An omni wheel's roller carrier is a stack of three sheets. You have the middle one; the outer two, 1.52 mm thick each, cover it. All positions are from the axle.

Five rollers sit 72° apart with their axes tangent, 23.5 mm out. Each is 13 mm in diameter at its middle and rounded to the wheel's 60 mm rolling circle. Its sleeve is 19.9 mm long and turns on a steel pin, 2 mm in diameter and 23.8 mm long, at times 0.33 mm shorter, with 0.2 mm chamfers. The pins must neither turn nor rattle, with up to 140 N on one roller.

The stack sits on an 18 mm hub seat with a flat 8.2 mm from the axis, and three M3 bolts on a 25 mm circle hold it; the flat faces one of them. The wheel has two rows of rollers: the same stack is also used in the second row, turned by 180° about the axle, on the same bolts. The outer sheets have 3.1 mm holes, 23.5 mm out, midway between rollers, one of them straight out from the flat. We make 600 a year.

The pins settle the thickness. At 1.9 mm the core is 0.1 mm thinner than they are, so the outer sheets close on the pins and pinch them fast.

Each pin lies in notches 2.2 mm wide that span 24.0 mm. The pocket between them is 20.2 mm wide, which gives the sleeve 0.3 mm of end play. A full-length pin has 1.8 mm in each notch; a short one pushed to one side still bears on about 1.2 mm behind its chamfer. The ground meets a roller up to about 9 mm from its middle before the other row takes over, and the notch at that end then takes about 130 of the 140 N. On 1.9 x 1.2 mm that is 57 MPa, well below the sheet's yield strength of at least 160 MPa.

The pocket's floor follows the barrel at 0.8 mm. The spokes end at 57 mm diameter, 1.5 mm inside the rolling circle. Six bolt holes let the same part serve both ways round.

It is laser-cut from 5052-H32 and tumbled. 2.3 mm of metal remains between a notch and the nearest 3.1 mm hole.

The model, in FreeCAD:

```python
"""Carrier core."""

import math
import FreeCAD as App
import Part
from FreeCAD import Vector

M3_HOLE = 3.3
WHEEL_D = 60
ROLLERS = 5  # in each of the two rows
ROLLER_D = 13
ROLLER_R = (WHEEL_D - ROLLER_D) / 2  # axle to pin
PIN_D, PIN_L, PIN_PLAY = 2, 23.8, 0.2  # needle roller, length h13: 1.8 lies in each notch, 1.2 at the least
CORE_T = 1.9
CARRIER_D, CARRIER_PLAY = 57, 0.15
POCKET_W, POCKET_GAP, POCKET_FILLET = 20.2, 0.8, 1
RIVET_R = 23.5
RIVET_HOLE = 3.1
WHEEL_PCD, WHEEL_BOLTS = 25, 3  # bolt circle, and the bolts through each row
SEAT_D, SEAT_FLAT = 18, 8.2  # a flat, so far from the axis, keys each row; the two flats face opposite ways and so stagger the rows

Z = Vector(0, 0, 1)


def barrel_radius(along):
    """A roller's radius at this distance from its middle: its outline lies on the wheel's circle."""
    return math.sqrt((WHEEL_D / 2) ** 2 - along**2) - ROLLER_R


def polar(shape, count, start=0):
    """Copies of the shape, evenly spaced about the axis."""
    return [shape.rotated(Vector(), Z, start + i * 360 / count) for i in range(count)]


def carrier(notched, thickness):
    """A five-spoke star with a spoke and the bore's flat on +x; it fits either face up. The core is notched for the ends of the pins."""
    half = POCKET_W / 2
    floor_mid, floor_end = (ROLLER_R - barrel_radius(y) - POCKET_GAP for y in (0, half))
    low, high = Vector(floor_end, -half, 0), Vector(floor_end, half, 0)
    floor = Part.Arc(low, Vector(floor_mid, 0, 0), high).toShape()
    sides = Part.makePolygon([high, Vector(WHEEL_D / 2, half, 0), Vector(WHEEL_D / 2, -half, 0), low])
    pocket = Part.Face(Part.Wire([floor] + sides.Edges)).extrude(Z * thickness)

    seat_r = (SEAT_D + CARRIER_PLAY) / 2
    bore = Part.makeCylinder(seat_r, thickness).common(
        Part.makeBox(
            seat_r + 1 + SEAT_FLAT + CARRIER_PLAY / 2,
            2 * seat_r + 2,
            thickness,
            Vector(-seat_r - 1, -seat_r - 1, 0),
        )
    )

    # turned so that the cylinder's seam falls in a pocket
    star = Part.makeCylinder(CARRIER_D / 2, thickness).rotated(Vector(), Z, 180)
    star = star.cut(polar(pocket, ROLLERS, 180)).removeSplitter()
    corners = [e for e in star.Edges if e.BoundBox.ZLength > thickness / 2]
    star = star.makeFillet(POCKET_FILLET, corners)

    if notched:
        notch_w, notch_l = PIN_D + PIN_PLAY, PIN_L + PIN_PLAY
        notch = Part.makeBox(notch_w, notch_l, thickness, Vector(ROLLER_R - notch_w / 2, -notch_l / 2, 0))
        star = star.cut(polar(notch, ROLLERS, 180))

    bolt_hole = Part.makeCylinder(M3_HOLE / 2, thickness, Vector(WHEEL_PCD / 2, 0, 0))
    rivet_hole = Part.makeCylinder(RIVET_HOLE / 2, thickness, Vector(RIVET_R, 0, 0))
    holes = [bore]
    holes += polar(bolt_hole, 2 * WHEEL_BOLTS)  # each row uses every other hole
    holes += polar(rivet_hole, ROLLERS)
    return star.cut(holes).removeSplitter()


result = carrier(notched=True, thickness=CORE_T)
Part.show(result)
```
